When someone sits on the edge of a bed's raised thigh section, side arms outside its frame try to twist the outer lengthwise tube, and this crosspiece carries that moment on to the next tube inward. It fits between two tubes that are 30 mm high, 20 mm wide and 265 mm apart face to face, welded to both, with the deck board lying on the tubes' top faces. At worst one crosspiece takes 221 N·m at the outer tube's middle, fading to nothing at the inner tube's middle; there are four in each bed, 80,000 a year, and the finished frame is washed and powder coated.

This is a beam in bending with its peak at one end, so a closed tube suits it. I choose 25 x 25 x 1.5 in S355. At the outer weld, 10 mm in from the tube's middle, the moment is 221 x 275 / 285 = 213 N·m. On 973 mm³, the rounded corners allowed for, that is 219 MPa, against a yield of 355.

With its top flush with the frame tubes, the crosspiece supports the board too. Being 25 mm high, it leaves 5 mm of the tube's face below it for the bottom weld.

It is sawn square to 265 mm. Welding closes both ends, so a 5 mm hole in the underside lets air and wash water out before the coating is baked. The hole sits close to mid-length, where the moment has about halved: the stress there is some 137 MPa.

The model, in FreeCAD:

```python
"""Thigh rung."""

import FreeCAD as App
import Part
from FreeCAD import Vector

DECK_TUBE = (20, 30, 1.5)
WING_SECTION = (25, 25, 1.5)
PAD_HOLE = 5
DECK_Y = 745
CLOTH_T = 1
BOLSTER_T = 18
SPLIT_GAP = 10
EDGE = BOLSTER_T + CLOTH_T
BOARD_Y = DECK_Y - EDGE
HEAD_Y = (SPLIT_GAP + BOARD_Y) / 2
OUTER_Y, INNER_Y = 505, 220  # the middles of the two tubes, from the bed's centre line at x = 0
TUBE_FACE = OUTER_Y + DECK_TUBE[0] / 2

start = INNER_Y + DECK_TUBE[0] / 2
end = TUBE_FACE - DECK_TUBE[0]


def rounded_bar(width, height, radius):
    bar = Part.makeBox(end - start, width, height, Vector(start, -width / 2, -height / 2))
    long_edges = [e for e in bar.Edges if abs(e.tangentAt(e.FirstParameter).x) > 0.9]
    return bar.makeFillet(radius, long_edges)


width, height, wall = WING_SECTION
bore = rounded_bar(width - 2 * wall, height - 2 * wall, wall)
pad_hole = Part.makeCylinder(PAD_HOLE / 2, height, Vector(HEAD_Y, 0, 0), Vector(0, 0, -1))

result = rounded_bar(width, height, 2 * wall).cut(bore).cut(pad_hole)
Part.show(result)
```
